- Carries the lower end of a hardened steel gear pin in a servo's aluminium deck, and keeps a gear off that deck.
- Datum: the deck's top face, z 0, on the pin's axis.
- The pin is Ø2.67 and reaches down to z −1.95, where its end is broken by 0.15 mm.
- A steel gear turns on the same pin. Its underside is at z 0.25, with 0.05 mm of end play wanted, and it may rest on this part.
- The end face of the motor lies at z −2.1, partly under this spot, and must stay clear.
- About 510 N radial in a one-second stall, a quarter of that lasting. The pin turns at up to about 270 rpm and the gear at about 4,000.
- Greased once, for life. Quantity: 10,000 a year.

A hardened pin in aluminium would wear the deck, and a ball bearing thin enough to fit above the motor would bear only a fraction of 510 N. A phosphor bronze bush, turned from bar and reamed, fits.

It reaches 2.0 mm into the deck, which leaves 0.1 mm to the motor's face. With the flange it is 2.2 mm long. Between the chamfers the pin bears on about 1.85 mm of that, so a stall gives 510 / (2.67 × 1.85) = 103 MPa. That is high for bronze and acceptable only as a short peak.

The bore is 2.7 mm, 0.03 over the pin, because pressing the bush in takes up part of the play. The outside is 4.22 mm for a 4.2 mm seat.

A flange 5.4 mm across and 0.2 mm thick lies on the deck as the gear's thrust face. The bore's mouth is broken by 0.15 mm, and so is the lower end as a lead-in.

The part in OpenSCAD (millimetres):

```openscad
// Lower centre bush.
//
// Its lead-in end is at z = 0 here, 2.0 mm below the deck's top face, and its thrust face is on top.

$fn = 96;

PRESS = 0.02;

// Lower centre bush
bore = 2.7;
outside = 4.2;
length = 2.2;
flange = 5.4;
tight = PRESS;

BUSH_FLANGE_T = 0.2;
BUSH_BREAK = 0.15;

module bush() {
    bore_r = bore / 2;
    body_r = (outside + tight) / 2;

    rotate_extrude()
        polygon([
            [bore_r, 0],
            [body_r - BUSH_BREAK, 0],
            [body_r, BUSH_BREAK],
            [body_r, length - BUSH_FLANGE_T],
            [flange / 2, length - BUSH_FLANGE_T],
            [flange / 2, length],
            [bore_r + BUSH_BREAK, length],
            [bore_r, length - BUSH_BREAK]
        ]);
}

bush();
```
